Beside the driver stands a closed console, 235 mm wide over its two 2.66 mm side plates. This part forms its rear wall and its top between them. The wall rises 662 mm from the floor; from its upper edge, the datum, the top climbs forward at 8.4° for 510 mm to meet the front. Controls stand on it, screwed into a thick tapped pad underneath, 190 mm wide. A stop button is at 150 mm, with two M5 screws 48 mm apart across. A screen on an M12 stud is at 290 mm, 55 mm right of the middle. A key switch and a drive lever on M10 studs are at 420 mm, 55 mm right and 30 mm left. Their leads enter at 220 mm, 60 mm left, through a 30 mm grommet. A hand may push the screen with 150 N, 420 mm up. Two are made a year.

The push on the screen is the hard case: 150 N at 420 mm gives 63 Nm. The pad underneath takes it through its threads and spreads it, so this part only has to carry it the last 20 mm to the side plates.

Sheet of 2.66 mm S235 is enough, matches the side plates and welds well to them. Wall and top are one piece with a single bend of 3 mm inner radius, which saves a seam along the upper rear edge. It is 229.7 mm wide and so fits between the side plates.

The wall ends 1 mm above the floor and the top 3 mm short of the front corner, which leaves room for welds and for the front sheet's edge, which reaches 2.3 mm back from that corner. The holes are clearance holes, 13.5, 11 and 5.5 mm, because the threads are in the pad. One 30 mm hole takes the grommet.

The part in CadQuery (millimetres):

```python
"""Console top. Rear wall and top; the top lies on z = 0, from its rear edge. Drawn upside down: z points down into the console, x forward and y to the right."""

import math
import cadquery as cq

T2_7 = 2.66
T5 = 4.76
CLEAR = {3: 3.4, 4: 4.5, 5: 5.5, 6: 6.6, 8: 9, 10: 11, 12: 13.5, 16: 17.5}  # clearance holes
FRAME_Z = 1600
RAIL = (76.2, 177.8, 6.35)
FRAME_TOP = FRAME_Z + RAIL[1]
STOP_SCREWS = 48
LEAD_HOLE = 30
CAB_RISE = 50
FLOOR_Z = FRAME_TOP + CAB_RISE
FLOOR_TOP = FLOOR_Z + T5
CONSOLE = [(1590, FLOOR_TOP), (1590, 2495), (2095, 2570), (2190, 2450), (2030, 2200), (2030, FLOOR_TOP)]
CONSOLE_Y = (-785, -550)
CONSOLE_EXIT = (220, -60)


def sin(degrees):
    return math.sin(math.radians(degrees))


def cos(degrees):
    return math.cos(math.radians(degrees))


def span(size, middle=0):
    return middle - size / 2, middle + size / 2


CONSOLE_SLOPE = math.degrees(math.atan2(CONSOLE[2][1] - CONSOLE[1][1], CONSOLE[2][0] - CONSOLE[1][0]))
CONSOLE_TOP = [(150, 0), (290, -55), (420, -55), (420, 30)]  # stop button, panel PC, key switch and joystick: along the top, and to the left of its middle


def console_holes():
    """Thread sizes and places of the stop button's screws and the studs of panel PC, drive lever and key switch."""
    return [(5, [(CONSOLE_TOP[0][0], y) for y in span(STOP_SCREWS)]), *[(size, [(x, -y)]) for size, (x, y) in zip((12, 10, 10), CONSOLE_TOP[1:])]]


length, wall = math.dist(CONSOLE[1], CONSOLE[2]), CONSOLE[1][1] - CONSOLE[0][1]
width = CONSOLE_Y[1] - CONSOLE_Y[0] - 2 * T2_7
radius = 3  # inside the fold
s, c = sin(CONSOLE_SLOPE), cos(CONSOLE_SLOPE)
end = (-(wall - 1) * s, (wall - 1) * c)

top = (
    cq.Workplane("XZ")
    .polyline([
        end,
        (0, 0),
        (length - 3, 0),
        (length - 3, T2_7),
        (T2_7 * c / (1 + s), T2_7),
        (end[0] + T2_7 * c, end[1] + T2_7 * s),
    ])
    .close()
    .extrude(width / 2, both=True)
)
top = top.edges("|Y").edges(cq.selectors.NearestToPointSelector((T2_7 * c / (1 + s), 0, T2_7))).fillet(radius)
top = top.edges("|Y").edges(cq.selectors.NearestToPointSelector((0, 0, 0))).fillet(radius + T2_7)

for size, where in console_holes():
    top = top.cut(cq.Workplane("XY").pushPoints(where).circle(CLEAR[size] / 2).extrude(T2_7))
top = top.cut(cq.Workplane("XY").pushPoints([CONSOLE_EXIT]).circle(LEAD_HOLE / 2).extrude(T2_7))  # for their leads

result = top
```
